On top of the four arm roots of a racing quadcopter lies a plate that clamps them and carries everything above. From the craft's centre, x rearward: M3 bolts from below end here at (±13.3, ±7.5) mm and need a thread, each pulling up to 63 N. Others pass through at (±28.25, ±18.5) mm and locate the arms. Circuit boards stand on four M3 screws on a 30.5 mm square, whose 5 mm countersunk heads must stay clear of the arms. Two upright walls, 2 mm thick, plant 3.4 mm wide tabs at (±26.3, ±14.5) mm. Near x = 33.5 mm a bundle 14.4 mm wide, two battery leads with a capacitor between them, must be held by a 3.6 mm cable tie against the pull of unplugging. Yearly need: 3,000, at a low price.

Everything here is a pattern of holes in a flat sheet, so I rout it from 2 mm phenolic laminate, which is cheap and needs no tooling.

Two millimetres is too thin to tap, so the inner bolts get steel broaching nuts pressed into 4.2 mm holes from above; the bolts pull them tighter into their seats. The outer holes are reamed to 3.03 mm to locate the arms. The board screws' countersinks open to 5.2 mm, so the 5 mm heads lie 0.1 mm under the face.

The tab slots are 3.6 × 2.2 mm, with 1 mm reliefs in the corners because a router can't cut them square. At the rear the plate grows a tongue 14.4 mm wide, as wide as the bundle. Barbs 1.6 mm high at its end keep the tie from slipping off.

CAD program (FreeCAD, mm):

```python
"""Clamp plate. The countersunk face is the one that lies on the arms."""

import math
import FreeCAD as App
import Part
from FreeCAD import Vector

ARM_T, PLATE_T = 5, 2
M3_CLEAR = 3.2
BOLT_FIT = 3.03
LEAD_IN = 0.3  # on the outer bolt holes
INNER_BOLT = (13.3, 7.5)  # the pack's own strap, 20 mm wide at most, passes between the nuts, under the stack
GRIP_T = 3
STACK = 30.5  # standard 30.5 x 30.5 board pattern
POST_X, POST_Y = 28.25, 18.5
CENTRE_PLATE = [(12.3, 18.3, 3), (20.4, 24.5, 1.5), (32, 22.7, 4), (35.4, 19, 3), (33.6, 14.4, 3), (27.6, 9.8, 2), (27.2, 4.6, 2), (24.2, 2.4, 1.1), (27.8, 0, 1)]
CENTRE_HOLE = 8
TONGUE_ROOT, TONGUE_HEAD, TONGUE_END, TONGUE_BARB = 28.5, 36.5, 39, 1.6  # the clamp plate's tail, to which battery leads and capacitor are tied
PRESS_NUT_HOLE = 4.2
SINK_HEAD, SINK_UNDER = 5, 0.1  # small countersunk heads; those of the stack screws lie under flush, clear of the arms
TAB, TAB_X, TAB_PLAY = 3.4, 26.3, 0.2
RELIEF, RELIEF_IN = 1, 0.25  # drilled corners let square tabs into routed slots
CAGE = 27  # between the side plates
SIDE_Y = (CAGE + PLATE_T) / 2
Z_BOTTOM = GRIP_T
Z_ARM = Z_BOTTOM + PLATE_T
Z_CLAMP = Z_ARM + ARM_T
Z_DECK = Z_CLAMP + PLATE_T
ROTORS = [(1, 1, -1, -8), (-1, 1, 1, 35), (1, -1, 1, 63), (-1, -1, -1, -69)]  # side in x, side in y, hand (1 anticlockwise), angle
SPACER_LOW = 5
ESC_T = 1.6
Z_ESC = Z_DECK + SPACER_LOW
BATTERY_WIRE = 3.5
CAP_D = 8
CAP_RISE = 2
SADDLE_T = 5
QUARTERS = [(a, b) for a, b, _, _ in ROTORS]
STACK_HOLES = [(a * STACK / 2, b * STACK / 2) for a, b in QUARTERS]
POSTS = [(a * POST_X, b * POST_Y) for a, b in QUARTERS]
TABS = [(a * TAB_X, b * SIDE_Y) for a, b in QUARTERS]
INNER_BOLTS = [(a * INNER_BOLT[0], b * INNER_BOLT[1]) for a, b in QUARTERS]
TAB_SLOT = (TAB + TAB_PLAY, PLATE_T + TAB_PLAY)
Z_CAP, Z_TIED = Z_ESC + ESC_T + CAP_RISE, Z_DECK + SADDLE_T + BATTERY_WIRE / 2  # the battery leads lie on the saddle, against the capacitor
TIED_Y = math.sqrt(((CAP_D + BATTERY_WIRE) / 2) ** 2 - (Z_CAP - Z_TIED) ** 2)
TONGUE = TIED_Y + BATTERY_WIRE / 2  # half its width


def both_sides(half):
    """Corners on one side of the x axis, followed by their mirror images."""
    return [*half, *((x, -y, r) for x, y, r in reversed(half) if y)]


def joined(arcs):
    """The face inside a ring of arcs, each given by three points, with straight lines between them."""
    edges = []
    for arc, following in zip(arcs, [*arcs[1:], arcs[0]]):
        edges.append(Part.Arc(*arc).toShape())
        edges.append(Part.LineSegment(arc[2], following[0]).toShape())
    return Part.Face(Part.Wire(edges))


def outline(corners):
    arcs = []
    for before, (x, y, r), after in zip([corners[-1], *corners[:-1]], corners, [*corners[1:], corners[0]]):
        corner = Vector(x, y, 0)
        u = (Vector(before[0], before[1], 0) - corner).normalize()
        v = (Vector(after[0], after[1], 0) - corner).normalize()
        half = u.getAngle(v) / 2
        trim = r / math.tan(half)
        middle = corner + (u + v).normalize() * (r / math.sin(half) - r)
        arcs.append((corner + u * trim, middle, corner + v * trim))
    return joined(arcs)


def relief_corners(w, h):
    return [(a * (w / 2 - RELIEF_IN), b * (h / 2 - RELIEF_IN)) for a, b in QUARTERS]


def tab_slot(w, h):
    r = RELIEF / 2
    reach = math.sqrt(r ** 2 - RELIEF_IN ** 2)  # from a relief's centre to where it meets the slot's sides
    arcs = []
    for (a, b), (x, y) in zip(QUARTERS, relief_corners(w, h)):
        arc = (Vector(a * w / 2, y - b * reach, 0),
               Vector(x + a * r * math.sqrt(0.5), y + b * r * math.sqrt(0.5), 0),
               Vector(x - a * reach, b * h / 2, 0))
        arcs.append(arc if a == b else arc[::-1])  # all anticlockwise
    right_top, left_top, right_bottom, left_bottom = arcs
    return joined([right_top, left_top, left_bottom, right_bottom])


def hole(x, y, r):
    return Part.makeCylinder(r, PLATE_T, Vector(x, y, 0))


def countersunk_hole(x, y, r, sink_r):
    """The sink is 90 degrees wide, so its cone is as deep as its radius."""
    return hole(x, y, r).fuse(Part.makeCone(0, sink_r, sink_r, Vector(x, y, PLATE_T - sink_r)))


CENTRE_FRONT = [(-x, y, r) for x, y, r in reversed(CENTRE_PLATE)]
CLAMP_CORNERS = both_sides([*CENTRE_FRONT, *CENTRE_PLATE[:5], (TONGUE_ROOT, CENTRE_PLATE[5][1] + 0.7, 2), (TONGUE_ROOT, TONGUE, 1.1), (TONGUE_HEAD, TONGUE, 1.1),
                            (TONGUE_HEAD, TONGUE + TONGUE_BARB, 0.4), (TONGUE_END, TONGUE + TONGUE_BARB, 1.5)])

plate = outline(CLAMP_CORNERS).extrude(Vector(0, 0, PLATE_T))
plate = plate.cut(hole(0, 0, CENTRE_HOLE / 2))
for x, y in INNER_BOLTS:
    plate = plate.cut(hole(x, y, PRESS_NUT_HOLE / 2))
slot = tab_slot(*TAB_SLOT).extrude(Vector(0, 0, PLATE_T))
for x, y in TABS:
    plate = plate.cut(slot.translated(Vector(x, y, 0)))
for x, y in POSTS:
    plate = plate.cut(countersunk_hole(x, y, BOLT_FIT / 2, BOLT_FIT / 2 + LEAD_IN))
for x, y in STACK_HOLES:
    plate = plate.cut(countersunk_hole(x, y, M3_CLEAR / 2, SINK_HEAD / 2 + SINK_UNDER))

result = plate
Part.show(result)
```
